Coolant must be kept off the encoder at the back of a servo motor, and the cover that does this also carries the 15-way signal socket on top. From the rear plate's face, which is the datum, an 84.96 mm spigot with an O-ring stands 7 mm into the cover; four M4 threads lie on a 100 mm circle at 45°, the encoder is 48.4 mm across and ends at 29.3, and its slack wires reach 36. The socket has a 39 mm square flange with M3 screws 31 mm apart, solder cups 9.2 mm below its seat, and a wire plug 17 mm wide that must pass inward; the outline stays within the motor's 110 mm width, loads are cable tugs only, and the need is 10,000 a year.

A cup with a flat socket seat and four ears suits die casting in A380. One slide forms the socket seat's face, which has no draft along the axis, and the opening under the socket; everything else draws along the axis, with 1° of draft outside.

The cup is 41 mm deep outside with a 3 mm roof, so its inside ends at 38, behind the wires. Only the first 7.5 mm is bored, to 85 mm, for the O-ring. The ears are 4.5 mm thick and put the M4 screws outside the seal.

The socket seat is 41 mm wide and 57 mm above the axis. At that height the blind M3 holes, with 8 mm of full thread, end above the bore and cannot leak. The window is 34 x 27 mm: it passes the 17 mm plug and cores out what would be a solid pad, but leaves metal round the four screws.

The part in build123d (millimetres):

```python
"""Encoder cover; z = 0 is the rear plate's face, Z points rearward and Y is up."""

import math
from build123d import *

COVER_L = 41
DRAFT_OUT = 1.5
DRAFT_IN = 3
DEEP_DRAFT = 2.2
STOCK = 0.5  # on the castings' machined faces
LEAD_IN, NOSE_R = 0.6, 0.4  # chamfer of seats, and root radius of turned shoulders
SPIGOT_L = 7
COVER_D, COVER_WALL, COVER_BORE, COVER_DRAFT = 91.5, 3, 85, 1
EAR_CIRCLE, EAR_D, EAR_T = 100, 11, 4.5
SEAT_W, SEAT_H, SEAT_R = 41, 57, 2  # SEAT_H: above the axis
SEAT_WINDOW = (34, 27)
SOCKET_PITCH = 31
PITCH = {2: 0.4, 3: 0.5, 4: 0.7, 5: 0.8, 6: 1}
TAP_DRILL = {2: 1.6, 3: 2.5, 4: 3.3, 5: 4.2, 6: 5}
CLEAR = {2: 2.2, 3: 3.4, 4: 4.5, 5: 5.5}
M3_DEPTH = 8


def turn(point, angle):
    """A point turned about the origin."""
    c, s = math.cos(math.radians(angle)), math.sin(math.radians(angle))
    return (point[0] * c - point[1] * s, point[0] * s + point[1] * c)


def circle_of(d, count, start=0):
    return [turn((d / 2, 0), start + k * 360 / count) for k in range(count)]


COVER_SCREWS = circle_of(EAR_CIRCLE, 4, 45)
SOCKET_SCREWS = circle_of(SOCKET_PITCH * math.sqrt(2), 4, 45)


def lean(height, angle):
    """How far a drafted wall moves over its height."""
    return height * math.tan(math.radians(angle))


def outline(points, plane=Plane.XY):
    """A closed sketch through points; a third number rounds that corner."""
    with BuildSketch() as sketch:
        with BuildLine():
            Polyline(*[p[:2] for p in points], close=True)
        make_face()
        for u, v, radius in [p for p in points if len(p) > 2]:
            fillet(sketch.vertices().sort_by_distance((u, v, 0))[0], radius)
    return plane * sketch.sketch


def section(points):
    """Half section (radius, z) of a turned piece."""
    return outline(points, Plane.XZ)


def drafted(sketch, z, height, angle=DRAFT_OUT, radius=0):
    """A sketch raised from z by height (down, if negative), narrowing by the draft angle; radius rounds the far end's edges."""
    root = Plane(origin=(0, 0, z), z_dir=(0, 0, height))
    with BuildPart() as part:
        for face in sketch.faces():
            with BuildPart() as one:
                extrude(Pos(0, 0, z) * face, abs(height), dir=root.z_dir)
                draft([f for f in one.faces() if abs(f.normal_at().Z) < 0.5], root, angle)
                if radius:
                    fillet(one.edges().group_by(Axis.Z)[-1 if height > 0 else 0], radius)
    return part.part


def tapped(size, depth):
    """A blind tapped hole from z = 0 down, with its tap drill's run-out and point."""
    r, floor = TAP_DRILL[size] / 2, depth + 2 * PITCH[size]
    with BuildPart() as hole:
        revolve(section([(0, 0), (size / 2, 0), (size / 2, -depth), (r, -depth), (r, -floor), (0, -floor - lean(r, 20))]), Axis.Z)
    return hole.part


def mouth(d, z, way):
    """Section points of a bore's 20 degree lead-in, from its end face inward."""
    return [(d / 2 + LEAD_IN, z), (d / 2, z + way * 1.6)]


def top_plane(height):
    """A plane above the axis of a piece that lies along Z; its own y runs against that Z."""
    return Plane(origin=(0, height, 0), x_dir=(1, 0, 0), z_dir=(0, 1, 0))


COVER_SEAT = [*mouth(COVER_BORE, 0, 1), (COVER_BORE / 2, SPIGOT_L + 0.5, NOSE_R), (COVER_BORE / 2 - 2, SPIGOT_L + 0.5)]
COVER_SOCKET_PLANE = top_plane(SEAT_H) * Pos(0, -COVER_L / 2)


def cover_window():
    """The room for the socket's back and its wires, which a slide forms."""
    with BuildSketch() as sketch:
        RectangleRounded(*SEAT_WINDOW, 4.5)
    return COVER_SOCKET_PLANE * drafted(sketch.sketch, STOCK, COVER_D / 4 + 2 - SEAT_H, DEEP_DRAFT)


def cover_room():
    inside, roof = COVER_BORE / 2 - STOCK + 0.15, COVER_L - COVER_WALL
    with BuildPart() as room:
        revolve(section([(0, -STOCK), (inside, -STOCK), (inside - lean(roof, DRAFT_OUT + 0.1), roof, 2), (0, roof)]), Axis.Z)
    return room.part


def cover_casting():
    r = COVER_D / 2
    half, narrow = SEAT_W / 2, SEAT_W / 2 - lean(COVER_L, COVER_DRAFT)
    with BuildPart() as casting:
        revolve(section([(0, -STOCK), (r, -STOCK), (r - lean(COVER_L, COVER_DRAFT), COVER_L, SEAT_R), (0, COVER_L)]), Axis.Z)
        with BuildSketch(mode=Mode.PRIVATE) as ears:
            with PolarLocations(EAR_CIRCLE / 2 - EAR_D / 2, 4, 45):
                SlotCenterToCenter(EAR_D, EAR_D)
        add(drafted(ears.sketch, -STOCK, EAR_T + STOCK, DRAFT_IN))
        # seat of the encoder socket
        seat = [(half, -STOCK), (narrow, COVER_L - 0.8), (narrow - 0.8, COVER_L)]
        extrude(outline(seat + [(-x, z) for x, z in reversed(seat)], Plane.XZ.offset(-SEAT_H - STOCK)), SEAT_H - r / 2, dir=(0, -1, 0))
        # cup and window
        add(cover_room(), mode=Mode.SUBTRACT)
        add(cover_window(), mode=Mode.SUBTRACT)
    return casting.part


with BuildPart() as cover:
    add(cover_casting())
    split(bisect_by=Plane.XY, keep=Keep.TOP)
    split(bisect_by=top_plane(SEAT_H), keep=Keep.BOTTOM)
    revolve(section([(0, 0), *COVER_SEAT[:-1], (0, COVER_SEAT[-1][1])]), Axis.Z, mode=Mode.SUBTRACT)
    with Locations(*COVER_SCREWS):
        Hole(CLEAR[4] / 2)
    with Locations(COVER_SOCKET_PLANE):
        with Locations(*SOCKET_SCREWS):
            add(tapped(3, M3_DEPTH), mode=Mode.SUBTRACT)

result = cover.part
```
